A turret's drive shaft runs in two pillow blocks, one above the other, 500 mm apart on an upright steel plate 20 mm thick. The blocks need a part between them and the plate.

- The shaft's axis must lie 96.2 mm from the plate, in line with the gear motor above.
- The pillow block's axis is 49.2 mm above its foot. The foot is 184 x 54 mm and 19 mm thick, with two holes for M16 screws, 137 mm apart.
- Near the upper block a chain runs round the shaft, out to 87 mm from its axis, in front of the plate.
- Both blocks' seats must lie in one plane.
- Each block is pulled away from the plate with up to 4.4 kN.
- The blocks must come off from the front for a new bearing.
- 80 a year, two for each machine.

Screwed straight to the plate, the block would hold the shaft at 49.2 mm, and the chain needs 87 mm. A solid bar 47 mm high brings the axis to 96.2 mm and leaves the chain 9 mm of room.

The bar is 190 x 60 mm, 3 mm more than the block's foot on every side, so the foot stays fully supported when it is shifted a little in alignment.

It is sawn from S235 flat bar, which is cheap and welds to the plate without trouble. I face and tap both risers after welding, in one set-up. Their seats then lie in one plane, whatever the weld has pulled.

The two M16 holes are blind, 28 mm deep. An M16 x 40 screw passes the 19 mm foot and grips 21 mm of thread, 1.3 times its diameter. It carries 4.4 / 2 = 2.2 kN, or 2200 / 157 = 14 MPa. With the screws at the front, a block comes off without moving the plate.

The model, in FreeCAD:

```python
"""Drive riser. The origin lies on the shaft's axis; y runs from there toward the plate, whose face is at y = 96.2, and z along the shaft."""

import math
import FreeCAD as App
import Part
from FreeCAD import Vector

NEAR = Vector(0, -1, 0)
RISER_T = 47
PITCH = {4: 0.7, 5: 0.8, 6: 1, 8: 1.25, 10: 1.5, 12: 1.75, 16: 2, 20: 2.5, 24: 3, 30: 3.5}


def row(count, pitch, middle=0):
    return [middle + pitch * (k - (count - 1) / 2) for k in range(count)]


def about(middle, size):
    return middle - size / 2, middle + size / 2


# diameter, length, way, points
PILLOW_BOLTS = (16, 40, NEAR, [Vector(u, 49.2 - 19, 0) for u in row(2, 137)])


def block(x, y, z):
    return Part.makeBox(x[1] - x[0], y[1] - y[0], z[1] - z[0], Vector(x[0], y[0], z[0]))


def tap(d, length, way, points):
    """Tapped holes, three pitches deeper than their screws reach."""
    depth = length + math.ceil(3.1 * PITCH[d])
    return [Part.makeCylinder(d / 2, depth, p, way * -1) for p in points]


def plate_piece(x, y, z, tapped):
    return block(x, y, z).cut(tap(*tapped))


result = plate_piece(about(0, 190), (49.2, 49.2 + RISER_T), about(0, 60), PILLOW_BOLTS)
Part.show(result)
```
